Four of these legs carry a robot cell of up to 450 kg, which may rock on two of them, and each may have to take a 500 N sideways push at its top. With heights from the floor, the leg stands on a 90 × 90 mm steel foot plate whose top is at 95 and ends under a 120 × 120 mm steel plate at 595; two steel rails, 70 wide and 50 high, meet neighbouring sides on its centre lines between 103 and 153, and an M20 foot stem comes up through the foot plate to 140. The hall is dry, and 160 legs are needed a year.

The leg is a plain length of S235 square tube, 80 × 80 × 4, sawn to 500 mm, because it joins four steel pieces by welding and needs no other shape. An 80 mm side with 5 mm corners, as drawn, leaves 70 mm flat, just the width of the rails. The welds across their tops and bottoms lie on flat wall, but those down their sides run on the leg's rounded corners. Bought cold-formed tube may have corners of up to 9.6 mm; the side welds must then fill a gap of up to 1.2 mm. The 72 mm bore clears the M20 stem.

Half the cell on one leg is 2.2 kN, or under 2 MPa on about 1,200 mm². The sideways push governs stiffness. Above the rails the leg is a 442 mm cantilever with I = (80⁴ − 72⁴)/12 = 1.17 million mm⁴; 500 N bends it 0.06 mm at about 8 MPa. There are no holes to drill: the foot plate's threaded hole lets the air out during welding.

The part in CadQuery (millimetres):

```python
"""Leg."""

import cadquery as cq

w, h, wall, r = 80, 80, 4, 5  # a wall that is tapped is as thick as its screw
FOOT_PLATE_Z = 75
FOOT_PLATE_T = 20
LEG_Z = FOOT_PLATE_Z + FOOT_PLATE_T
DECK_Z = 605  # foot of the upper frame
LEG_PLATE_T = 10

# lies along x, about its middle
length = DECK_Z - LEG_PLATE_T - LEG_Z

bore = cq.Workplane("XY").box(length, w - 2 * wall, h - 2 * wall).edges("|X").fillet(r - wall)
result = cq.Workplane("XY").box(length, w, h).edges("|X").fillet(r).cut(bore)
```
